We need the front, floor and top rim of a wall-hung 6.5 litre oil tank, 1,000 a year, closed oil-tight by two side plates with inner faces 236 mm apart and by a back plate 140 mm behind the front; the tank is 245 mm high. From the middle of the lower front edge (x across, y back, z up), the front takes boss spigots of 20 mm at x -92, z 18 and of 14 mm at x 84, z 30.5 and 214.5, and the rim takes six 7.1 mm standoffs at x 0 and ±105, y 16 and 124, for a 224 × 122 mm lid. A pump hangs under the floor on M6 screws at x -60 and 10, y 60 and 80, with a 19 mm hexagon coming up at x -26, y 70 and a 4 mm return at x -4, y 77.5; a pad welded on the floor carries its bending, and tools must reach it all from above.

Three walls of an oil-tight box are wanted, so I fold them from one 2 mm S235 sheet. The two bends replace two welded seams of 236 mm each. Both have a 2 mm inside radius, so one brake tool does them.

All holes are laser cut in the flat. The boss holes are 0.2 mm over their spigots, which locates the bosses for welding. The drain hole's lower edge is at z 7.9, and the bend ends at z 4, so the hole is clear of the bend.

The rim's opening is 190 × 88 mm with 10 mm corners. It spans all the floor screws and the hexagon, so long tools reach them, and it leaves a 17 mm band under the lid's edge for a seal. The floor has a 24 mm hole that passes the hexagon's 22 mm corners, a 5 mm return hole and four of 6.6 mm. The wrap is powder coated after welding, with the floor's underside masked where the pump bears: a coating clamped there would creep and slacken the M6 screws.

The part in FreeCAD (millimetres):

```python
"""Tank wrap. Top rim, front and floor, bent from one sheet."""

import FreeCAD as App
import Part
from FreeCAD import Vector

CLEAR_M6 = 6.6
TANK_W, TANK_D, TANK_H = 240, 140, 245
SHEET, BEND_R = 2, 2
OPENING, OPENING_R = (190, 88), 10
STANDOFF_D = 7.1
BOSS_PLAY = 0.2
DRAIN_X, DRAIN_Z = -92, 18
DRAIN_SPIGOT = (20, 6)
SIGHT_X, SIGHT_PITCH = 84, 184
SIGHT_SPIGOT = (14, SHEET)
LID_SCREWS = [(x, y) for x in (-105, 0, 105) for y in (-54, 54)]
BLOCK_X = -70
SUCTION_X = 44
RETURN_X, RETURN_Y = 66, 7.5
FLOOR_SCREWS = [(x, y) for x in (10, 80) for y in (-10, 10)]
FLOOR_HOLES = [(SUCTION_X, 0, 24), (RETURN_X, RETURN_Y, 5)] + [(x, y, CLEAR_M6) for x, y in FLOOR_SCREWS]
SIGHT_ZS = [(TANK_H + side * SIGHT_PITCH) / 2 for side in (-1, 1)]
FRONT_HOLES = [(DRAIN_X, DRAIN_Z, DRAIN_SPIGOT[0] + BOSS_PLAY)] + [(SIGHT_X, z, SIGHT_SPIGOT[0] + BOSS_PLAY) for z in SIGHT_ZS]


def bent_block(inset, radius):
    """Block set in from the front, top and floor, its two front bends rounded."""
    width = TANK_W - 2 * SHEET
    block = Part.makeBox(width, TANK_D, TANK_H - 2 * inset, Vector(-width / 2, inset, inset))
    bends = [e for e in block.Edges
             if abs(e.CenterOfMass.x) < 0.01 and abs(e.CenterOfMass.y - inset) < 0.01]
    return block.makeFillet(radius, bends)


wrap = bent_block(0, BEND_R + SHEET).cut(bent_block(SHEET, BEND_R))

opening = Part.makeBox(*OPENING, SHEET,
                       Vector(-OPENING[0] / 2, (TANK_D - OPENING[1]) / 2, TANK_H - SHEET))
opening = opening.makeFillet(OPENING_R, [e for e in opening.Edges if e.BoundBox.ZLength > SHEET / 2])

cuts = [opening]
for x, y in LID_SCREWS:
    cuts.append(Part.makeCylinder(STANDOFF_D / 2, SHEET, Vector(x, TANK_D / 2 + y, TANK_H - SHEET)))
for x, y, d in FLOOR_HOLES:
    cuts.append(Part.makeCylinder(d / 2, SHEET, Vector(BLOCK_X + x, TANK_D / 2 + y, 0)))
for x, z, d in FRONT_HOLES:
    cuts.append(Part.makeCylinder(d / 2, SHEET, Vector(x, 0, z), Vector(0, 1, 0)))

result = wrap.cut(cuts).removeSplitter()
Part.show(result)
```
